- First segment of a finger on an adult-size wooden hand. People pose it, and friction must hold it.
- Datum: the knuckle's hinge axis, which lies across the finger.
- Palm side: a round socket of 8.6 mm radius about the hinge, with a wooden tongue 3 mm thick standing in it. The tongue's end has a 4 mm radius and a 2.1 mm hole on the axis. From 9 mm below the axis down, the tongue is a round stem 8 mm across.
- The segment folds 90 degrees toward the palm, whose front is cut back to 10 mm below the axis.
- Next hinge: 28 mm on and parallel. Its segment has a ball of 7.5 mm radius and a body of 8.7 mm, also folds 90 degrees, and turns on a tongue with a stem 8 mm across that reaches 16 mm back.
- That hinge's screw has a 4 mm head and must stay adjustable.
- The axis of the next finger of this thickness comes as near as 20 mm.
- Load: 5 N.
- 15 a year.

Friction has to hold the pose, so the hinge is a clamp. A ball of 8.3 mm radius is slotted 3 mm wide, and a wood screw across it squeezes both cheeks onto the tongue. Beech is tough enough for the thread and the slot. The body is turned; slot, socket and holes are then routed.

The body is 19 mm across, which leaves 1 mm to the next finger and 0.5 mm to the palm when folded. A 25 degree bevel beside the ball keeps its edge off the palm at full bend. The tongue's stem sets the angle: beside the slot, the stem's shoulder reaches 3.7 mm forward at 9 mm below the axis, which is 22.4 degrees round from straight down. A 20 degree bevel would stop the segment 2.4 degrees short of its 90; at 25 degrees it clears the shoulder by 0.4 mm.

The far end has a socket of 7.8 mm radius, 0.3 mm clear of the next ball, and a channel of 9 mm radius for that segment to fold into. An 8.1 mm hole, 16.3 mm deep, takes the glued stem. It stops 7.2 mm short of the slot, so solid wood joins the two ends. A 5 mm cross hole lets a driver reach the next screw.

CAD program (build123d, mm):

```python
"""Finger root."""

from functools import cache
from math import cos, radians, sin
from typing import NamedTuple
from build123d import *

PITCH = {2: 0.4, 2.5: 0.45, 3: 0.5, 4: 0.7, 5: 0.8, 6: 1, 8: 1.25, 16: 1.5}
LEAD = 0.3  # lead-in chamfer
GLUE_FIT = 0.1
JOINT_GAP = 0.3
BALL_UNDER = 1.2
BEVEL = 25  # at full bend it clears the shoulder of the tongue's stem, which lies 22.4 degrees round
TONGUE_D = 8
TONGUE_T = 3
TONGUE_L = 16
SLOT_END, SCREW_TOP, SCREW_PILOT, SCREW_RELIEF = 4.5, 5.8, (1.5, 16.3), 5
NAIL_L, NAIL_SLOPE = 14, 40


class Phalanx(NamedTuple):
    length: float
    r: float
    next_r: float = 0  # radius of the segment that it carries; 0 on a tip

    @property
    def end_r(self):
        return self.r - 0.6


PHALANGES = {
    "Finger root": Phalanx(28, 9.5, 8.7), "Finger middle": Phalanx(26, 8.7, 8.4), "Long finger middle": Phalanx(33, 8.7, 8.4),
    "Finger tip": Phalanx(31, 8.4), "Little finger root": Phalanx(24, 8.6, 7.8), "Little finger middle": Phalanx(23, 7.8, 7.5),
    "Little finger tip": Phalanx(24, 7.5), "Thumb root": Phalanx(31, 9.6, 9.2), "Thumb tip": Phalanx(39, 9.2)}


def at(origin, z, x=None):
    return Plane(origin=origin, z_dir=z, x_dir=x).location


def point(frame, *p):
    return (frame * Pos(*p)).position


def way(frame, *v):
    return point(frame, *v) - frame.position


def polar(r, angle):
    return r * cos(radians(angle)), r * sin(radians(angle))


Y = Vector(0, 1, 0)
Z = Vector(0, 0, 1)
UP = (Align.CENTER, Align.CENTER, Align.MIN)


class Bore(NamedTuple):
    """kind: drilled, flat (square floor), reamed, bored, tapped or sunk (90 degree countersink)."""
    kind: str
    at: tuple
    way: Vector
    d: float
    depth: float = 0
    through: bool = False
    into: bool = False  # it ends in another bore
    fine: float = 0  # pitch of a fine thread

    @property
    def pitch(self):
        return self.fine or PITCH[self.d]

    @property
    def core(self):
        return self.d - self.pitch if self.kind == "tapped" else round(self.d - 0.2, 1) if self.kind == "reamed" else self.d

    @property
    def core_depth(self):
        return self.depth + (0 if self.through else 2 * self.pitch if self.kind == "tapped" else 0.6 if self.kind == "reamed" else 0)

    @property
    def lead(self):
        return LEAD if self.kind in ("reamed", "bored") else 0


def drill(bores):
    for b in bores:
        with Locations(at(b.at, b.way)):
            if b.depth:
                Cylinder(b.d / 2, b.depth, align=UP, mode=Mode.SUBTRACT)
            if b.core_depth > b.depth:
                Cylinder(b.core / 2, b.core_depth, align=UP, mode=Mode.SUBTRACT)
            if b.lead:
                Cone(b.d / 2 + b.lead, b.d / 2, b.lead, align=UP, mode=Mode.SUBTRACT)
            if b.kind == "sunk":
                with Locations((0, 0, b.depth)):
                    Cone(b.d / 2, 0.5, b.d / 2 - 0.5, align=UP, mode=Mode.SUBTRACT)


def phalanx_bores(p):
    """Pilot, clearance and countersink of the hinge screw."""
    return [Bore("drilled", (0, p.r, 0), -Y, 2.1, p.r), Bore("drilled", (0, p.r, 0), -Y, *SCREW_PILOT), Bore("sunk", (0, p.r, 0), -Y, 4, p.r - SCREW_TOP),
            *[Bore("drilled", (0, p.r, p.length), -Y, SCREW_RELIEF, 2 * p.r, True)] * bool(p.next_r)]  # lets a driver reach the next screw


def block(x, y, z, mode=Mode.ADD):
    """A box between two values on each axis."""
    with Locations((sum(x) / 2, sum(y) / 2, sum(z) / 2)):
        Box(abs(x[1] - x[0]), abs(y[1] - y[0]), abs(z[1] - z[0]), mode=mode)


def knuckle_socket(place, r, channel=0):
    """The socket for a segment of radius r, with the channel that it folds into."""
    with Locations(place):
        Sphere(r - BALL_UNDER + JOINT_GAP, mode=Mode.SUBTRACT)
        if channel:
            Cylinder(r + JOINT_GAP, channel, rotation=(0, 90, 0), align=UP, mode=Mode.SUBTRACT)


def tongue_bore(place):
    return Bore("flat", place.position, -way(place, Z), TONGUE_D + GLUE_FIT, TONGUE_L + JOINT_GAP)


def phalanx_outline(p):
    """Half the turned section: a ball, the body and, on a tip, its rounded end."""
    with BuildSketch(Plane.XZ) as half:
        with BuildLine():
            ball = p.r - BALL_UNDER
            RadiusArc((0, -ball), (ball, 0), -ball)
            if p.next_r:
                Polyline((ball, 0), (p.r, 0), (p.r, p.length), (0, p.length))
            else:
                Polyline((ball, 0), (p.r, 0), (p.r, p.length / 2), (p.end_r, p.length - p.end_r))
                RadiusArc((p.end_r, p.length - p.end_r), (0, p.length), -p.end_r)
            Line((0, p.length), (0, -ball))
        make_face()
    return half.sketch


def bevel_wedge(p):
    """What the palm side loses beside the ball."""
    with BuildPart() as wedge:
        with BuildSketch(Plane.XZ):
            Polygon((0, 0), (2 * p.r, 0), polar(2 * p.r, BEVEL), align=None)
        extrude(amount=p.r + 1, both=True)
        Sphere(p.r - BALL_UNDER, mode=Mode.SUBTRACT)
    return wedge.part


def phalanx(name, pad=False):
    p = PHALANGES[name]
    with BuildPart() as segment:
        revolve(phalanx_outline(p), Axis.Z)
        add(bevel_wedge(p), mode=Mode.SUBTRACT)
        block((-p.r, p.r), (-TONGUE_T / 2, TONGUE_T / 2), (-p.r, SLOT_END), Mode.SUBTRACT)
        if p.next_r:
            knuckle_socket(Pos(0, 0, p.length), p.next_r, p.r + 1)
            drill([tongue_bore(Pos(0, 0, p.length))])
        if pad:  # the thumb's pad slopes up to its nail
            with Locations(Pos(p.r, 0, p.length - NAIL_L) * Rot(0, -NAIL_SLOPE, 0)):
                Box(p.r * 2, p.r * 3, p.length * 2, align=(Align.MIN, Align.CENTER, Align.CENTER), mode=Mode.SUBTRACT)
        drill(phalanx_bores(p))
    return segment.part


@cache
def make_finger_root():
    return phalanx("Finger root")


result = make_finger_root()
```
